Please design the transverse floor that stiffens the bilge just ahead of the keel's forward bolts. Heights are from the boat's lowest point.

- The hull is ASA, 3.8 mm thick. At this station its outside half-breadths are about 135 mm at height 450, 193 at 474 and 242 at 512.
- A bonded ASA pad, 76 mm wide, lies on the centreline with its top at 448.5.
- Two rubber dampers with M4 studs, 7 mm long, stand on the floor at height 510, 115 mm either side of centre. They carry part of a 2 kg electronics case.
- In a grounding, the bolt pair 30 mm aft pulls down with 2.9 kN, its bolts 18 mm off centre.

Bilge water must pass to the pump further aft. Yearly need: 120.

This is a short, deep beam that takes the keel's pull from the pad out to the hull's sides.

I rout it from 10 mm ASA sheet, which bonds to pad and hull with the same paste. Its outline follows the hull, less a thin glue line.

The underside is cut level at 448.5 over 100 mm. It stands on the pad and leaves a 12 mm waterway on each side. Above the pad the beam is 61.5 mm deep. If it took the whole pull, with the hull's reactions about 120 mm outboard of the bolts, the moment is 1.45 kN x 120 mm = 174 N m. On 6,300 mm³ that is 28 MPa, against about 42 for ASA.

The thickness also serves the dampers. Two holes, 5 mm across and 11 deep, are drilled in the top edge for M4 inserts and leave 2.5 mm of wall on each side.

CAD program (FreeCAD, mm):

```python
"""Fore keel floor, drawn lying on its forward face: X points to starboard, Y is the height above the boat's lowest point, and Z points aft."""

import math
import FreeCAD as App
import Part
from FreeCAD import Vector

SIDES = (-1, 1)  # port, starboard
UP = Vector(0, 0, 1)
STARBOARD = Vector(0, 1, 0)
HULL_WALL, KEEL_Z = 3.8, 435
GLUE = 0.1  # frames are trimmed to the shell and filleted with methacrylate, which fills 3; drawn as a thin line
STATIONS = [0, 0.002, 0.008, 0.025, 0.06, 0.12, 0.2, 0.31, 0.45, 0.6, 0.75, 0.87, 0.96, 1]  # shares of a waterline's length
WATERLINES = [  # height, stem, faired end, half-breadths at the inner stations
    (800, 96, 3540, [26, 52, 102, 169, 256, 327, 355, 361, 360, 352, 341, 315]),
    (752, 88, 3520, [22, 45, 87, 149, 233, 307, 347, 358, 358, 351, 335, 285]),
    (706, 64, 3470, [16, 32, 63, 115, 193, 270, 328, 349, 350, 342, 312, 233]),
    (660, 38, 3380, [12, 24, 47, 89, 157, 231, 299, 334, 337, 326, 286, 191]),
    (610, 17, 3220, [11, 21, 39, 72, 129, 197, 267, 313, 318, 304, 260, 163]),
    (560, 5, 2990, [11, 20, 35, 62, 108, 167, 232, 283, 292, 277, 233, 144]),
    (512, 0, 2700, [10, 19, 32, 54, 88, 134, 189, 237, 251, 239, 198, 121]),
    (474, 10, 2410, [10, 18, 29, 46, 70, 103, 142, 182, 198, 188, 155, 95]),
    (450, 36, 2140, [8, 15, 24, 35, 50, 70, 95, 121, 135, 130, 108, 66]),
    (439, 80, 1920, [5, 9, 14, 20, 27, 36, 47, 60, 68, 67, 56, 35]),
    (KEEL_Z, 135, 1760, [1, 2, 2, 2, 2, 2, 2, 2, 2, 2, 2, 2])]
KNOTS = [math.acos(1 - 2 * share) for share in STATIONS]
MAIN_BULKHEAD_X = 1670
KEEL_FLOOR_REACH, KEEL_FLOOR_T, KEEL_FLOOR_Z = 115, 10, 510  # a floor stands on each end of the keel pad, beside its pair of bolts
PAD_TOP = 448.5
PAD_W = 76
KEEL_X = 1420
KEEL_FLOOR_XS = (KEEL_X - KEEL_FLOOR_REACH, KEEL_X + KEEL_FLOOR_REACH)
DAMPER_Y = 115


def drilled(part, place, up, d, depth):
    """The part with a blind hole that ends in the drill's point."""
    part = part.cut(Part.makeCylinder(d / 2, depth, place, -up))
    return part.cut(Part.makeCone(d / 2, 0, 0.3 * d, place - up * depth, -up))


def spline(points, parameters, periodic=False):
    curve = Part.BSplineCurve()
    curve.interpolate(points, PeriodicFlag=periodic, Parameters=parameters)
    return curve


def waterline(half, knots=KNOTS):
    """One closed waterline through the points of its starboard half, from the stem aft."""
    ring = [*half, *(Vector(p.x, -p.y, p.z) for p in half[-2:0:-1])]
    return spline(ring, [*knots, *(2 * math.pi - k for k in knots[-2::-1])], True)


def offsets(z, stem, end, halves):
    return [Vector(stem + share * (end - stem), y, z) for share, y in zip(STATIONS, [0, *halves, 0])]


def hull_skin():
    return max(hull_loft(0).Faces, key=lambda face: face.Area)


def hull_loft(wall):
    """The hull's moulded form, or the room inside a wall of that thickness."""
    count = len(WATERLINES)
    girths = [spline(list(points), [float(k) for k in range(count)]) for points in zip(*(offsets(*row) for row in WATERLINES))]
    lines = [waterline([girth.value(k / 2) for girth in girths]) for k in range(2 * count - 1)]
    if wall:
        skin = hull_skin()
        surface = skin.Surface
        knots = sorted([*KNOTS, *((a + b) / 2 for a, b in zip(KNOTS, KNOTS[1:]))])
        rows = [[line.value(k) for k in knots] for line in lines[:-1]]
        rows = [[p - skin.normalAt(*surface.parameter(p)) * wall for p in row] for row in rows]
        rows[0] = [Vector(p.x, p.y, WATERLINES[0][0]) for p in rows[0]]
        keel = lines[-1]
        keel.translate(Vector(0, 0, wall))
        lines = [*(waterline(row, knots) for row in rows), keel]
    return Part.makeLoft([Part.Wire([line.toShape()]) for line in lines], True, False, False, 8)


def station(x, t, top):
    """The outline of a floor of that thickness which fits the hull at x, up to its top, laid flat."""
    cut_x = x + math.copysign(t / 2, x - MAIN_BULKHEAD_X)
    pad = PAD_W / 2 + 12  # stands on the keel pad, with a limber hole at either side
    corners = [(-400, 400), (-pad, 400), (-pad, PAD_TOP), (pad, PAD_TOP), (pad, 400), (400, 400), (400, top), (-400, top), (-400, 400)]
    sheet = Part.Face(Part.makePolygon([Vector(cut_x, y, z) for y, z in corners]))
    outline = sheet.common(hull_loft(HULL_WALL + GLUE)).Faces[0]
    outline.Placement = App.Placement(Vector(0, 0, -cut_x), App.Rotation(Vector(1, 1, 1), -120))
    return outline


def keel_floor_sockets():
    """Place, direction, diameter and depth of the holes for the dampers' M4 inserts."""
    return [(Vector(side * DAMPER_Y, KEEL_FLOOR_Z, KEEL_FLOOR_T / 2), STARBOARD, 5, 11) for side in SIDES]


x = KEEL_FLOOR_XS[0]

floor = station(x, KEEL_FLOOR_T, KEEL_FLOOR_Z).extrude(UP * KEEL_FLOOR_T)
for socket in keel_floor_sockets():
    floor = drilled(floor, *socket)

result = floor
Part.show(result)
```
